Please design the piece that holds a miniature slide switch down in the belly of a toy quadcopter. The switch lies knob-down in a pocket, and a finger working it from below may push it upward with 10 N.

Take the middle of the switch's back as datum. The back measures 8.6 by 4 mm. Three solder lugs stand 2.5 mm out of it, each 0.8 by 0.5 mm, in a row at x = -2.54, 0 and 2.54; their ends must stay free for wires. Two posts, 3.2 mm across, end level with the back at x = ±6.3 mm and have 1.1 mm pilot holes for 1.4 mm tapping screws. Walls stand 5 mm to each side of the row of lugs. We build 100,000 craft a year with one switch each.

The push must go from the switch's back into the two posts, so this is a short beam. The posts and the back are level, which lets it be a flat ABS moulding with no step.

It is 17 mm long and 4.4 mm wide with round ends, and has a 1.6 mm screw hole at each post. A slot of 7 by 1.6 mm passes all three lugs with about half a millimetre round them. At 1.8 mm thick the strap leaves 0.7 mm of each lug standing out for its wire.

The slot is the weak section, with 2.8 mm of width left. Taking the full 10 N at mid-span, the moment is 10 × 12.6 / 4 = 32 N mm and the stress 21 MPa, about half of what ABS bears.

The part in OpenSCAD (millimetres):

```openscad
// Switch strap. . It takes the finger's push on the belly switch; the lugs pass through its slot.

$fn = 96;
eps = 0.01;

POD_SCREW = [1.4, 5, 1.1, 1.6];
SWITCH = [8.6, 4, 3.7];  // miniature slide switch
STRAP_T = 1.8;
STRAP_EAR = 6.3;

// A slot along x, centred, by its overall length and width.
module slot(length, width) {
    hull()
        for (side = [-1, 1])
            translate([side * (length - width) / 2, 0])
                circle(d = width);
}

// A straight hole, as a core pin leaves it.
module hole(d, z0, z1) {
    translate([0, 0, z0 - eps])
        cylinder(d = d, h = z1 - z0 + 2 * eps);
}

difference() {
    linear_extrude(STRAP_T)
        difference() {
            slot(2 * STRAP_EAR + SWITCH[1] + 0.4, SWITCH[1] + 0.4);
            slot(7, 1.6);
        }
    for (x = [-STRAP_EAR, STRAP_EAR])
        translate([x, 0, 0])
            hole(POD_SCREW[3], 0, STRAP_T);
}
```
